This is the rod-end closure of a double-rod hydraulic cylinder with a 40 mm rod. Distances run outward from its face toward the barrel. A 66 mm barrel spigot enters 46 mm; a bronze rod bush of 58 mm, 50 mm long, follows; a seal carrier with a 52 mm spigot, 16 mm long, starts at 102 mm and has a flange of about 70 mm, 8 mm thick, with four M4 screws on a 60 mm circle. Four M10 tie rods on a 62 mm square pull the cylinder together with 25 kN each. A valve block lies on the underside: its 14 mm oil tube enters at 27 mm, 15 mm off centre, a drain opens at 99 mm, and two M8 screws sit at 109 mm, 36 mm apart. The piston's end cushion reaches 700 bar inside the bush and presses it outward with 50 kN. Sixty are needed each year.

A square section gives the tie rods their corners and the valve block a flat, so I mill the head from C45 bar, 85 mm square and 130 mm long, with 8 mm bevels.

The bores step down from both ends. From the barrel come 66 mm, then 58 mm for the bush, which stops on a shoulder around a 43 mm drain space. That shoulder has about 1,190 mm², so 50 kN presses on it with 42 MPa. From outside, a 70 mm recess 12 mm deep sinks the seal carrier's flange, and a 52 mm bore takes its spigot.

Around the bush the thinnest wall is 13.5 mm. That is thick beside a radius of 29 mm, so the stress peaks at the bore. Even if the bronze carried nothing, 70 MPa × (85² + 58²) / (85² − 58²) gives a hoop stress of 192 MPa there. With the oil's own 70 MPa of compression across it, that is equivalent to about 235 MPa, which C45 bears, as it yields at about 300 MPa.

The tie rods screw into blind M10 threads, so no nuts stand at the rod end. The oil tube gets a 14 mm seat, 8.5 mm deep, for a radial seal, and a 4 mm hole drains the space ahead of the rod seal.

CAD program (OpenSCAD, mm):

```openscad
// Front head.

$fn = 192;
eps = 0.01;

STROKE = 150;  // from stop to stop
CUSHION_L = 24;  // the cushions throttle the last 24 at each end, which leaves 102 for fast work
LEAD_IN = 0.5;
SEAL_LEAD_IN = 1;
PISTON_L = 80;
BARREL_SEEN = 90;
BARREL_L = STROKE + PISTON_L - 2 * CUSHION_L;
BARREL_SPIGOT = 66;
HEAD_W = 85;
HEAD_L = 130;
HEAD_BEVEL = 8;
BARREL_SEAT = (BARREL_L - BARREL_SEEN) / 2;
BUSH_D = 58;
BUSH_L = 50;
DRAIN_RING = [43, 6];
GLAND_D = 52;
GLAND_L = 16;
GLAND_CIRCLE = 60;
GLAND_AT = BARREL_SEAT + BUSH_L + DRAIN_RING[1];
PORT_RING = [11, 2];
PORT_RING_DEPTH = 1.5;
TIE_D = 10;
TIE_SQUARE = 62;
TIE_IN = 18;
TAIL_D = 70;
VB_SCREW = [18, 154];
CHAMBER_PORT = [15, 72];
DRAIN_Z = 144;
DRAIN_D = 4;
TUBE_IN_HEAD = 8.5;
TUBE_D = PORT_RING[0] + 2 * PORT_RING_DEPTH;
VALVE_PORT = 8;
COARSE = [[4, 0.7], [8, 1.25], [10, 1.5]];
BOTH = [1, -1];

RECESS_DEPTH = HEAD_L - GLAND_AT - GLAND_L;

// Holes and bores have their mouth at the origin and run in along +z.

module drilled(d, depth) {
    rotate_extrude()
        polygon([[0, -1], [d / 2, -1], [d / 2, depth], [0, depth + d / 2 / tan(59)]]);
}

// A tapped hole for a screw that goes screw_in deep; the thread is drawn at its major diameter.
module tapped(size, screw_in) {
    pitch = lookup(size, COARSE);
    thread_depth = ceil(screw_in + 1.5 * pitch);
    drilled(round(10 * (size - pitch + 0.01)) / 10, thread_depth + ceil(2 * pitch));
    translate([0, 0, -1])
        cylinder(d = size, h = thread_depth + 1);
}

// A bored seat, with a lead-in.
module seat_bore(d, depth, lead_in = LEAD_IN) {
    r = d / 2;
    rotate_extrude()
        polygon([[0, -1], [r + lead_in + 1, -1], [r, lead_in], [r, depth], [0, depth]]);
}

// Places a cutter on the underside, running in along +y.
module from_under(x, z) {
    translate([x, -HEAD_W / 2, z])
        rotate([-90, 0, 0])
            children();
}

module head_outline() {
    hull() {
        square([HEAD_W, HEAD_W - 2 * HEAD_BEVEL], center = true);
        square([HEAD_W - 2 * HEAD_BEVEL, HEAD_W], center = true);
    }
}

// z runs outward from the face toward the barrel. The oil port and the drain open on the underside.
module head_holes() {
    z0 = BARREL_SEEN / 2;

    for (sx = BOTH, sy = BOTH)
        translate([sx * TIE_SQUARE / 2, sy * TIE_SQUARE / 2, 0])
            tapped(TIE_D, TIE_IN);

    for (k = [0:3])
        rotate([0, 0, 90 * k])
            translate([GLAND_CIRCLE / 2, 0, GLAND_AT + GLAND_L])
                rotate([180, 0, 0])
                    tapped(4, 8.5);

    from_under(CHAMBER_PORT[0], CHAMBER_PORT[1] - z0) {
        seat_bore(TUBE_D, TUBE_IN_HEAD, SEAL_LEAD_IN);
        drilled(VALVE_PORT, 21);
    }

    from_under(0, DRAIN_Z - z0)
        drilled(DRAIN_D, 25);

    for (s = BOTH)
        from_under(s * VB_SCREW[0], VB_SCREW[1] - z0)
            tapped(8, 13);
}

module head_bores() {
    translate([0, 0, -eps])
        cylinder(d = DRAIN_RING[0], h = HEAD_L + 2 * eps);
    seat_bore(BARREL_SPIGOT, BARREL_SEAT, SEAL_LEAD_IN);
    translate([0, 0, BARREL_SEAT])
        seat_bore(BUSH_D, BUSH_L);
    translate([0, 0, HEAD_L])
        rotate([180, 0, 0])
            seat_bore(TAIL_D, RECESS_DEPTH);
    translate([0, 0, GLAND_AT + GLAND_L])
        rotate([180, 0, 0])
            seat_bore(GLAND_D, GLAND_L, SEAL_LEAD_IN);
}

difference() {
    linear_extrude(height = HEAD_L)
        head_outline();
    head_bores();
    head_holes();
}
```
